This lid closes the end of a servo box that works under water at 0.14 bar, and presses a soft gasket evenly against it. The box's end face is 82 mm wide and 39 mm high, and from the middle of its top edge its M2 threads lie at 22 mm left, centre and 22 mm right, both 2.8 and 36.2 mm down, and at 37.5 mm to either side, 10 and 29 mm down. The servo's case, 43.8 x 22.4 mm with 2.5 mm corners and centred 18 mm down, stands 0.8 mm out beyond the compressed gasket; a year's need is twenty lids.

A lid that swells or warps in water would unload its gasket, so it is acetal, which takes up next to no water. Twenty a year are milled from plate.

The lid is 3 mm thick and covers the full 82 x 39 mm. The servo's case would hold a flat lid off its gasket. A pocket of 44.8 x 23.6 mm, 1.3 mm deep, takes the case with 0.5 mm to spare at its end, at least that along its sides and about 0.15 mm at its corners. This is cheaper than a longer box.

The floor of the pocket is still 1.7 mm thick. Under 0.14 bar it sees about 0.5 × 0.014 × 23.6² / 1.7² = 1.3 MPa.

The ten holes are 2.2 mm and at most 22 mm apart, so the plate can't bow much between screws. Eight are countersunk, and the two at the sides, 10 mm down, are plain for cap heads.

The model, in build123d:

```python
"""Box lid."""

from build123d import *

CLEAR = {2: 2.2, 2.5: 2.7, 3: 3.4, 4: 4.5}
SINK = 2.24  # head of an ISO 10642 screw, in diameters
SHAFT = (65, -18)
BOX_W = 66
BOX_RIM = 8
LID_W = BOX_W + 2 * BOX_RIM
LID_H = 39
LID_T = 3
LID_SUNK = [(x, z) for x in (-22, 0, 22) for z in (-2.8, -36.2)] + [(-37.5, -29), (37.5, -29)]
LID_CAPPED = [(-37.5, -10), (37.5, -10)]
LID_POCKET = 1.3
ROOM_H = 23.6
ROOM_CORNER = 4
WELL_W = 44.8


def lid_outline():
    """The lid as it lies on the box, whose roof is at y = 0."""
    with BuildSketch() as outline:
        with Locations((0, LID_H / 2)):
            RectangleRounded(LID_W, LID_H, 1)
        with Locations([(x, -z) for x, z in LID_SUNK + LID_CAPPED]):
            Circle(CLEAR[2] / 2, mode=Mode.SUBTRACT)
    return outline.sketch


with BuildPart() as lid:
    extrude(lid_outline(), LID_T)
    with Locations([(x, -z, LID_T) for x, z in LID_SUNK]):
        CounterSinkHole(CLEAR[2] / 2, SINK, LID_T, 90)
    with BuildSketch():
        with Locations((0, -SHAFT[1])):
            RectangleRounded(WELL_W, ROOM_H, ROOM_CORNER)
    extrude(amount=LID_POCKET, mode=Mode.SUBTRACT)

result = lid.part
```
